An operator levels a microscope's sample plate with two fingers, at two points 60 mm from a central pivot. Design the part that is turned at each point: two per machine, 240 a year.

On its axis, with z up from the base's underside: a fixed bronze bush, threaded M6 x 0.5, fills z 9 to 23, and the hole below it is free. Above it is a round pocket 54 mm wide with its floor at z 23, open on the outside, where the base ends 8 mm beyond the axis. The plate's underside lies at z 35 when level, and its edge ends 10 mm beyond the axis. The plate rests on a hardened 5 mm ball whose centre must sit at z 32.5, true to the axis. Your part carries the ball. Over one of the two balls the plate has a flat seat, flush with its underside; over the other it has a 90° vee, whose seat is 10 mm across and reaches down to z 34.

Travel is 2 mm up and down. The load is up to 60 N downward. A nylon-tipped screw presses on the thread at z 18 for drag. Clean lab, bare fingers.

Screw, wheel and ball seat are one turned piece. Thread and rim are cut in one chucking, and the ball's seat is then drilled true to the rim, so the plate does not wobble as the wheel turns. Stainless 303 machines well, runs well in bronze and stands bare fingers without a coating.

The rim is 50 mm across: 2 mm clear of the pocket, and 15 mm beyond the plate's edge, where a finger finds it. One turn lifts 0.5 mm at 60 mm, or 0.48°, so 1 mm at the rim is 0.003°. With an efficiency of 0.14, 60 N needs 60 x 0.5 / (2π x 0.14) = 34 N mm, about 1.4 N at the rim. In the vee the ball also rubs on two flanks, 1.77 mm off its axis: with a friction of 0.15 that adds 60 / cos 45° x 0.15 x 1.77 = 23 N mm, and makes about 2.3 N at that wheel's rim, still light for a finger.

The wheel spans z 26 to 33. That leaves 1 mm above the floor at the lowest setting, and 2 mm under the level plate, or 1 mm under the vee's seat. The thread reaches down to z 9 and keeps 12 mm in the bush at the highest setting. The ball sits in a drilled cone and stands 2 mm proud.

The part in FreeCAD (millimetres):

```python
"""Tilt wheel. Thumb wheel and fine screw in one, with the seat of a hardened ball; heights from the base's underside, with the plate level."""

import math
import FreeCAD as App
import Part
from FreeCAD import Vector

UP, DOWN = Vector(0, 0, 1), Vector(0, 0, -1)
LEAD_D = 6
WHEEL_D = 50
WHEEL_Z = (26, 33)
WHEEL_FLOOR = 23
TIP_R = 2.5
BUSH_L = 14
SAMPLE_Z = 35
PIVOT_Z = SAMPLE_Z - TIP_R
GLUE_LINE = 0.05


def tan(degrees):
    return math.tan(math.radians(degrees))


def drill(part, points, way, d, depth):
    """Blind holes that end in the drill's point."""
    for p in points:
        part = part.cut(Part.makeCylinder(d / 2, depth, p, way))
        part = part.cut(Part.makeCone(d / 2, 0, d / 2 / tan(59), p + way * depth, way))
    return part


def turned(corners):
    """A profile of (diameter, z) revolved about z."""
    points = [Vector(d / 2, 0, z) for d, z in corners]
    profile = Part.Face(Part.makePolygon(points + points[:1]))
    return profile.revolve(Vector(0, 0, 0), UP, 360)


BUSH_Z, TIP_SOCKET_Z = WHEEL_FLOOR - BUSH_L, PIVOT_Z - 1.4

(low, top), root = WHEEL_Z, LEAD_D - 0.8
wheel = turned([(0, BUSH_Z), (root, BUSH_Z), (LEAD_D, BUSH_Z + 0.4), (LEAD_D, low - 1.2), (root, low - 1.2), (root, low), (WHEEL_D - 2, low), (WHEEL_D, low + 1), (WHEEL_D, top - 1), (WHEEL_D - 2, top), (0, top)])
wheel = drill(wheel, [UP * top], DOWN, 2 * TIP_R + GLUE_LINE, top - TIP_SOCKET_Z)

result = wheel
Part.show(result)
```
